This piece bridges the tops of two posts in a robot's torso and carries the neck. Measured in mm from the neck's axis and the posts' top plane, the posts are 60 deep from front to rear and have M3 threads at (±66, ±12). The neck's fixed shaft stands on top with a 28 mm flange, a 16 mm pilot 1.5 long and four M2.5 threads on a 22 mm circle. Two leads come down its bore and are held by self-adhesive clips, each with a 10 × 12 foot, at x = ±7, 40 below the plane and about 30 behind the axis. The torso's cover begins 4.5 above the plane, and the head turns 2 mm above that cover. Head and leaning hand press down with 106 N; yearly need, 50.

The 2 mm gap under the head sets the stiffness. A flat 2 mm strip over the 132 mm between the screws would sag about 1.7 mm under 106 N and nearly close it.

So the beam is a channel, laser-cut from 2 mm aluminium 5052-H32 with two bends. Its flanges point down, 13 mm deep overall. The moment is 106 × 132/4 = 3.5 N m, which gives about 20 MPa at the section through the pilot's hole. Thicker sheet isn't needed, and 2 mm plus a low screw head stays under the cover.

The flanges are 61 mm apart inside, so they drop over the 60 mm posts with 0.5 mm to spare on each side. The rear flange has a tongue 28 mm wide that reaches 50 mm down from the top face, and both clips stick to it side by side. The pilot's hole is 16.2 mm.

The part in CadQuery (millimetres):

```python
"""Beam, drawn upside down: z = 0 is its top face, 2 above the posts' top plane; z points down and -y to the rear."""

import math
import cadquery as cq

SHEET = 2
BEND_R = 2
BEND = SHEET + BEND_R
POST_X = 77
POST_W = 60
POST_BOLT_X = 66
POST_BOLT_Y = 12
BEAM_W = POST_W + 1
BEAM_H = 13
BEAM_TONGUE = (28, 50)
M25 = 2.7
M3 = 3.4
SHAFT_PILOT_D = 16
SHAFT_PCD = 22


def grid(w, h):
    return [(x, y) for x in (w / 2, -w / 2) for y in (h / 2, -h / 2)]


def bolt_circle(d):
    return grid(d / math.sqrt(2), d / math.sqrt(2))


def flange(edge, angle, width, leaf):
    """A square bend up from the sheet's edge, which lies that far out in that direction, and the leaf on it (x along the edge, z up from the bend)."""
    c = math.sqrt(0.5)
    bent = (
        cq.Workplane("YZ", origin=(0, -edge, BEND))
        .moveTo(0, -BEND)
        .threePointArc((-BEND * c, -BEND * c), (-BEND, 0))
        .lineTo(-BEND_R, 0)
        .threePointArc((-BEND_R * c, -BEND_R * c), (0, -BEND_R))
        .close()
        .extrude(width / 2, both=True)
        .union(leaf.translate((0, -edge - BEND_R, BEND)))
    )
    return bent.rotate((0, 0, 0), (0, 0, 1), angle + 90)


def leaf(width, height):
    """A plain flange with rounded corners; height is measured from the sheet's outer face."""
    return (
        cq.Workplane("XZ")
        .center(0, (height - BEND) / 2)
        .rect(width, height - BEND)
        .extrude(SHEET)
        .edges("|Y and >Z")
        .fillet(3)
    )


POST_BOLTS = grid(2 * POST_BOLT_X, 2 * POST_BOLT_Y)


def make_beam():
    half, length = BEAM_W / 2 - BEND_R, 2 * POST_X - 12
    return (
        cq.Workplane("XY")
        .rect(2 * POST_X - 8, 2 * half)
        .pushPoints(POST_BOLTS)
        .circle(M3 / 2)
        .pushPoints(bolt_circle(SHAFT_PCD))
        .circle(M25 / 2)
        .pushPoints([(0, 0)])
        .circle((SHAFT_PILOT_D + 0.2) / 2)
        .extrude(SHEET)
        .union(flange(half, 90, length, leaf(length, BEAM_H)))
        .union(flange(half, 270, length, leaf(length, BEAM_H).union(leaf(*BEAM_TONGUE))))
    )


result = make_beam()
```
